A linear stage's motor, whose shaft is the 8 mm drive screw, needs an upright support on the stage's bed that takes 45 N of thrust either way. Take the screw's axis and the motor's mounting face as datum: the motor is 28 mm square, with a 22 mm pilot 2 mm high and four M2.5 threads on a 23 mm square, free for the first 4 mm. The bed offers a flat 23 mm below the axis, 7 mm long up to a shoulder, with a central key 5.92 mm wide and 2 mm high, and two M3 screws at ±10.75 mm, 4 mm from the motor's face, that reach 5.3 mm up. At the end of travel, four 5.5 mm screw heads at ±7.2, ±4 mm strike the support's far face. Space is 35 mm wide and ends 21 mm above the axis; 2,000 are needed a year, for indoor use.

The support has to put the motor's axis over the bed's key and stay upright under thrust. I mill it from 6061-T6 flat bar, 30 mm wide and 7 mm thick, which fills the bed's step up to the shoulder. At 45 N the moment at the foot is 45 x 23 = 1,035 N mm, about 7 MPa on the 18 mm left beside keyway and threads.

A 22.02 mm seat, 2.5 mm deep, centres the pilot without bottoming. Behind it the hole narrows to 14 mm. The screw passes freely, and a land remains for the four heads to strike; a 22 mm hole right through would swallow them.

The keyway is 6 mm wide with a round crown, so one cutter makes it. M2.5 x 10 screws through the 7 mm plate enter the motor by 3 mm, short of the 4 mm limit. The top edge is level with the motor's.

The model, in build123d:

```python
"""Motor plate."""

from build123d import *

WIDTH = 30
AXIS_Z = 29  # height of the screw above the bed's underside, from which SEAT_Z, STEP_Z and MOTOR_PLATE_TOP count too
LEAD_IN = 0.3  # chamfer at the mouths of the pilot's seat and the keyway
M3 = 3
M3_CORE = 2.5
M25_CLEAR = 2.7
SEAT_Z = 8
STEP_Z = 6  # floor of the bed's step, on which the plate stands; the step's shoulder squares it
KEY_W = 6
PLATE_T, PLATE_R = 7, 2
MOTOR_PLATE_TOP = 43
FOOT_X, FOOT_Y = 21.5, 4  # two M3 from below
FOOT_THREAD, FOOT_DRILL = 6.5, 8
PILOT_PLAY, PILOT_SEAT, MOTOR_PLATE_HOLE = 0.02, 2.5, 14
MOTOR_HOLES = 23
PILOT_D = 22
PLATE_AXIS = AXIS_Z - STEP_Z
KEY_H = SEAT_Z - STEP_Z


def grid(across, along):
    return [(i * across / 2, j * along / 2) for i, j in ((-1, -1), (1, -1), (1, 1), (-1, 1))]


MOTOR_SPOTS = grid(MOTOR_HOLES, MOTOR_HOLES)
STANDING = (Align.CENTER, Align.MIN)


def rims(part, diameter, axis, at):
    """The round edges of one diameter that lie at a place along an axis."""
    round_edges = part.edges().filter_by(GeomType.CIRCLE).filter_by(lambda e: abs(2 * e.radius - diameter) < 0.001)
    return round_edges.filter_by_position(axis, at - 0.001, at + 0.001)


def plate_outline(top):
    with BuildSketch() as outline:
        with Locations((0, -PLATE_AXIS)):
            Rectangle(WIDTH, top - STEP_Z, align=STANDING)
        fillet(outline.vertices().group_by(Axis.Y)[-1], PLATE_R)
    return outline.sketch


def plate_blank(top, foot_y):
    """An end plate about the screw's axis, from y = 0 to its thickness, with the keyway and the holes in its foot."""
    with BuildPart() as plate:
        with BuildSketch(Plane.XZ):
            add(plate_outline(top))
            with Locations((0, -PLATE_AXIS)):
                SlotCenterToCenter(2 * KEY_H, KEY_W, rotation=90, mode=Mode.SUBTRACT)
        extrude(amount=-PLATE_T)
        chamfer(plate.edges().filter_by(Axis.Y).group_by(Axis.Z)[0].sort_by(Axis.X)[1:3], LEAD_IN)
        with Locations(Location((0, foot_y, -PLATE_AXIS), (180, 0, 0))), GridLocations(FOOT_X, 0, 2, 1):
            CounterBoreHole(M3_CORE / 2, M3 / 2, FOOT_THREAD, FOOT_DRILL)
    return plate.part


with BuildPart() as plate:
    add(plate_blank(MOTOR_PLATE_TOP, FOOT_Y))
    with Locations(Plane.XZ):  # NEMA 11: pilot 22, four M2.5 on a square of 23
        CounterBoreHole(MOTOR_PLATE_HOLE / 2, (PILOT_D + PILOT_PLAY) / 2, PILOT_SEAT)
        with Locations(*MOTOR_SPOTS):
            Hole(M25_CLEAR / 2)
    chamfer(rims(plate, PILOT_D + PILOT_PLAY, Axis.Y, 0), LEAD_IN)

result = plate.part
```
